- Fits the shaft of a small geared stepper. One drives a camera's pan, an identical one its tilt.
- Mating gears, both acetal, module 0.6, 20 degrees: 154 teeth, 3 mm wide (pan), and 43 teeth, 3.5 mm wide (tilt).
- Reduction wanted: at least 8:1 for pan and 2.2:1 for tilt. Each motor is placed to suit the pinion, and shifts on its screws to set the mesh.
- Shaft: 2.98 mm, standing 6.4 mm out of the motor's face, with a flat 0.98 mm off its axis along the last 3.5 mm.
- A 1 mm plate lies on the motor's face. Its two screws, 4.5 mm off the axis, have heads 3 mm across and 1.6 mm high.
- Greatest torque: 0.04 N m, in the tilt.
- Ten a year.

Seventeen teeth is the fewest that a 20 degree hob cuts without undercutting the roots. It gives 9.1:1 for pan and 2.5:1 for tilt, both above what is asked, so one pinion serves both motors.

The tips reach 5.7 mm from the axis, and so pass over the screw heads, which end 2.6 mm above the motor's face. A width of 3.5 mm, flush with the shaft's end, starts at 2.9 mm and clears them by 0.3 mm.

The tooth force is 0.04 N m / 5.1 mm = 8 N, which bends the teeth at about 12 MPa. Brass takes that easily, turns and hobs cleanly, and runs well on acetal. The 3 mm bore has a broached flat 1 mm off the axis, so the shaft drives by its shape. Retaining compound only stops the pinion from creeping off.

The model, in CadQuery:

```python
"""Fine pinion."""

import math
import cadquery as cq


def sin(degrees):
    return math.sin(math.radians(degrees))


def cos(degrees):
    return math.cos(math.radians(degrees))


def tan(degrees):
    return math.tan(math.radians(degrees))


def polar(r, degrees):
    return r * cos(degrees), r * sin(degrees)


FINE_MODULE = 0.6
FINE_PINION = 17
FINE_W = 3.5
FINE_BACKLASH = 0.05
STEPPER_SHAFT_D = 3
STEPPER_FLAT = 1


def spur(module, teeth, backlash, z0, z1):
    """Involute teeth of 20 degrees, the first on +x."""
    pitch = module * teeth / 2
    base, tip, root = pitch * cos(20), pitch + module, pitch - 1.25 * module

    def half_tooth(r):
        roll = math.acos(min(base / r, 1))
        return math.degrees((math.pi * module / 2 - backlash) / (2 * pitch) + tan(20) - math.radians(20) - math.tan(roll) + roll)

    start = max(base, root + 0.3 * module)
    radii = [start + (tip - start) * f for f in (0, 0.15, 0.4, 0.7, 1)]
    foot = half_tooth(start) + math.degrees(0.2 * module / root)
    step = 360 / teeth

    profile = cq.Workplane("XY", origin=(0, 0, z0)).moveTo(*polar(root, -foot))
    for middle in (k * step for k in range(teeth)):
        rising = [polar(r, middle - half_tooth(r)) for r in radii]
        falling = [polar(r, middle + half_tooth(r)) for r in reversed(radii)]
        profile = (
            profile.lineTo(*rising[0])
            .spline(rising[1:], includeCurrent=True)
            .threePointArc(polar(tip, middle), falling[0])
            .spline(falling[1:], includeCurrent=True)
            .lineTo(*polar(root, middle + foot))
            .threePointArc(polar(root, middle + step / 2), polar(root, middle + step - foot))
        )
    return profile.close().extrude(z1 - z0)


# flat for the shaft
flat = cq.Workplane("XY").box(1, 4, FINE_W + 2, centered=(False, True, False)).translate((STEPPER_FLAT, 0, -1))
bore = cq.Workplane("XY").circle(STEPPER_SHAFT_D / 2).extrude(FINE_W).cut(flat)

pinion = spur(FINE_MODULE, FINE_PINION, FINE_BACKLASH, 0, FINE_W).cut(bore)

result = pinion
```
